- Lower plate of a quadcopter's body; arms, legs and electronics fix to it. 12 a year. The workshop can't cut carbon fibre.
- Datum: the point where the four arm lines cross, x across, y to the tail. All screws are M3.
- Arm clamps, on four diagonals: screw pairs 15 mm either side of the arm line, at radii 57 and 96.
- Leg sockets: x = ±65 and ±85, y = ±11.
- Posts: (±50, −56), (±50, 14), (±40, 110).
- Controller feet (±82, ±28); board tray (±33, ±20); computer (±31, −69); lidar box (±30, 153) and (±30, 189).
- Power-board plugs and leads rise through it within x ±22, y −15 to 30. Autopilot leads rise near (0, −53).
- Battery leads are tied down at (3, 143), in a bundle 11.4 mm wide.
- A hard landing puts 750 N up each leg and 1,870 N in the plate's plane at each socket.
- Outdoors, in drizzle.

The plate has to hold many screws in one plane and take the landing load at their edges. With carbon ruled out, I use phenolic laminate, which drills and routes from sheet without tooling.

It is 4 mm thick. At a leg socket, 1,870 N on four M3 screws gives 1,870/(4 × 3 × 4) = 39 MPa of bearing pressure; 3 mm would give 52 MPa.

The outline is 180 mm wide where arms and legs fix, then narrows to a 92 mm tail, which leaves 6 mm from the rear posts' hole centres to the edge. A 46 × 54 mm window clears the board's plugs, and a 24 × 12 mm slot passes the autopilot's leads. Three more windows open the tail between the screw rows. The large windows have 8 mm corners. Two 4 × 8 mm slots straddle the battery leads for their tie. All holes are 3.4 mm, so one drill makes them.

The model, in CadQuery:

```python
"""Bottom plate."""

import math
import cadquery as cq

M3_CLEAR = 3.4


def four(x, y, about=(0, 0)):
    """The corners of a rectangle of holes."""
    return [(about[0] + i * x, about[1] + j * y) for j in (-1, 1) for i in (-1, 1)]


def both(points):
    """Points of the +x side with their mirror images."""
    return [*points, *((-x, y) for x, y in reversed(points))]


def turned(x, y, angle):
    c, s = math.cos(math.radians(angle)), math.sin(math.radians(angle))
    return x * c - y * s, x * s + y * c


BOTTOM_PLATE = 4
ARM_ANGLES = (-45, 45, 135, 225)
CLAMP_AT = (57, 96)
CLAMP_BOLT = 15
LEG_X = 75
SOCKET_SCREWS = four(10, 11)
OUTLINE_R, BOTTOM_CORNER = 4, 8
BOTTOM_OUTLINE = [(46, -76), (57, -87), (90, -54), (90, 54), (46, 98), (46, 198)]
SENSOR_POSTS = both([(50, -56), (50, 14)])
TAIL_POSTS = both([(40, 110)])
CABLE_SLOT = (0, -53, 24, 12)
TRAY_SCREWS = four(33, 20)
BOARD_WINDOW = (0, 7, 46, 54)
LEAD_TIE_AT = (3, 143)
LEAD_TIE = (11.4, BOTTOM_PLATE + 5.6)
CARRIER_SCREWS = [(82, -28), (82, 28)]
LUG_SCREWS = both([(31, -69)])
INTERFACE_Y = 173
INTERFACE_SCREWS = four(30, 18, (0, INTERFACE_Y - 2))
CLAMP_SCREWS = [turned(r, side * CLAMP_BOLT, a) for a in ARM_ANGLES for r in CLAMP_AT for side in (-1, 1)]
LEG_SCREWS = [turned(LEG_X + x, y, a) for a in (0, 180) for x, y in SOCKET_SCREWS]
FOOT_SCREWS = [turned(x, y, a) for a in (0, 180) for x, y in CARRIER_SCREWS]


def plate(outline, windows, holes, thickness, corner):
    """A routed plate with screw holes; a window is x, y, width, length."""
    part = cq.Workplane("XY").polyline(both(outline)).close().extrude(thickness).edges("|Z").fillet(OUTLINE_R)
    for x, y, w, l in windows:
        window = (
            cq.Workplane("XY")
            .center(x, y)
            .rect(w, l)
            .extrude(thickness)
            .edges("|Z")
            .fillet(min(corner, min(w, l) / 2 - 0.3))
        )
        part = part.cut(window)
    return part.cut(cq.Workplane("XY").pushPoints(holes).circle(M3_CLEAR / 2).extrude(thickness))


windows = [BOARD_WINDOW, CABLE_SLOT, (0, 75, 36, 30), (0, 118, 52, 32), (0, INTERFACE_Y - 2, 40, 30)]
windows += [(LEAD_TIE_AT[0] + side * (LEAD_TIE[0] / 2 + 2), LEAD_TIE_AT[1], 4, 8) for side in (-1, 1)]

result = plate(BOTTOM_OUTLINE, windows, CLAMP_SCREWS + SENSOR_POSTS + TAIL_POSTS + LEG_SCREWS + FOOT_SCREWS + TRAY_SCREWS + LUG_SCREWS + INTERFACE_SCREWS, BOTTOM_PLATE, BOTTOM_CORNER)
```
